- Carries 350 A, at 60% duty, through a robot welding torch neck. Also leads arc heat back and bears crash loads.
- Datum: the point where the rear and front leg axes cross. The front leg turns 45° from straight on, at 100 mm centre-line radius.
- Rear: a brass stem's 16 mm shoulder meets the end face at 120 mm. Its pin, 9.9 mm across and 10 mm long, enters it gas-tight.
- Front: a tip body seats on the end face at 92 mm, with an M10 × 1 tail 13 mm long. This seat sets the tool point.
- Outside: 0.8 mm insulating braid, then a jacket of 18 mm bore, both slid on straight.
- Inside: a 4.2 mm liner, with 18 l/min of gas round it.
- Crash: 50 N square to the bend's plane, 186 mm along the front leg. No permanent set.
- 2,000 a year.

The piece must conduct, bend and still be stiff, so I take half-hard copper tube, 16 mm outside and 7 mm inside. With the braid it leaves 0.4 mm of play in the jacket. Its 163 mm² carry 350 A at 2.1 A/mm², and the bore leaves 25 mm² round the liner for gas.

The rear socket is 10 mm across, which gives the braze 0.05 mm a side, and 10.5 mm deep, so the stem meets the end face first. Brazing softens the copper here. The crash bends it with 50 N × 241 mm = 12 N m; with the twist this makes 39 MPa, below the 60 MPa at which annealed copper yields.

The tube is bent before its front end is faced, drilled and tapped, so springback cannot tilt the seat. The thread runs 16 mm deep, three pitches past the tail, and the flat-bottomed hole goes 2.5 mm further for chips.

CAD program (CadQuery, mm):

```python
"""Conductor."""

import math
import cadquery as cq

BEND_ANGLE = 45
BEND_R = 100
REAR_LEG = 160
FRONT_LEG = 92
EDGE = 0.3
LEAD_IN = 0.5
HSS_POINT = 118
CONDUCTOR_D, CONDUCTOR_BORE = 16, 7  # 163 mm2 of half-hard copper, within 0.08 across; it bears a crash without the jacket
SOCKET_D, SOCKET_DEPTH = 10, 10.5
NECK_L = 40  # of the stem inside the jacket; keeps the copper that the braze softens away from the greatest bending
NECK_THREAD = (10, 1)
TAP_LEAD, CHIP_ROOM = 3, 2.5  # in pitches: the tap goes so far past the male end, and the drill so far past the tap
BODY_TAIL = 13
NECK_TAP_DEPTH = BODY_TAIL + TAP_LEAD * NECK_THREAD[1]
NECK_DRILL_DEPTH = NECK_TAP_DEPTH + CHIP_ROOM * NECK_THREAD[1]
CONDUCTOR_ENDS = (REAR_LEG - NECK_L, FRONT_LEG)
REARWARD = cq.Vector(1, 0, 0)
FORWARD = cq.Vector(-math.cos(math.radians(BEND_ANGLE)), 0, -math.sin(math.radians(BEND_ANGLE)))


def tap_drill(thread):
    return thread[0] - thread[1]


def point_l(d, angle):
    """Length of a drill's point."""
    return d / 2 * math.tan(math.radians(90 - angle / 2))


def turned(plane, *corners):
    """A round body about the plane's Y, through corners (diameter, y) that begin and end on the axis."""
    return (
        cq.Workplane(plane)
        .polyline([(d / 2, y) for d, y in corners])
        .close()
        .revolve(360, (0, 0, 0), (0, 1, 0))
    )


def bent_tube(d, bore, ends):
    """A tube along the neck's centre line; its origin is where the legs cross."""
    tangent_l = BEND_R * math.tan(math.radians(BEND_ANGLE / 2))
    bend_end, front_end = FORWARD * tangent_l, FORWARD * ends[1]
    centre_line = (
        cq.Workplane("XZ")
        .moveTo(ends[0], 0)
        .lineTo(tangent_l, 0)
        .tangentArcPoint((bend_end.x, bend_end.z), relative=False)
        .lineTo(front_end.x, front_end.z)
    )
    return cq.Workplane("YZ").workplane(offset=ends[0]).circle(d / 2).circle(bore / 2).sweep(centre_line)


def end_section(way, end):
    """The plane of a half section at a tube's end, Y pointing out of the tube along its axis."""
    across = cq.Vector(0, 1, 0)
    return cq.Plane(origin=way * end, xDir=across, normal=across.cross(way))


# brazing socket
socket = turned(
    end_section(REARWARD, CONDUCTOR_ENDS[0]),
    (0, 0),
    (SOCKET_D + 2 * LEAD_IN, 0),
    (SOCKET_D, -LEAD_IN),
    (SOCKET_D, -SOCKET_DEPTH),
    (0, -SOCKET_DEPTH - point_l(SOCKET_D, HSS_POINT)),
)

# seat and thread of the tip body
seat = turned(
    end_section(FORWARD, CONDUCTOR_ENDS[1]),
    (0, 0),
    (NECK_THREAD[0] + 2 * EDGE, 0),
    (NECK_THREAD[0], -EDGE),
    (NECK_THREAD[0], -NECK_TAP_DEPTH),
    (tap_drill(NECK_THREAD), -NECK_TAP_DEPTH),
    (tap_drill(NECK_THREAD), -NECK_DRILL_DEPTH),
    (0, -NECK_DRILL_DEPTH),
)

conductor = (
    bent_tube(CONDUCTOR_D, CONDUCTOR_BORE, CONDUCTOR_ENDS)
    .faces("%PLANE")
    .faces("<X")
    .edges(cq.selectors.LengthNthSelector(-1))
    .chamfer(EDGE)
    .cut(socket)
    .cut(seat)
)

result = conductor
```
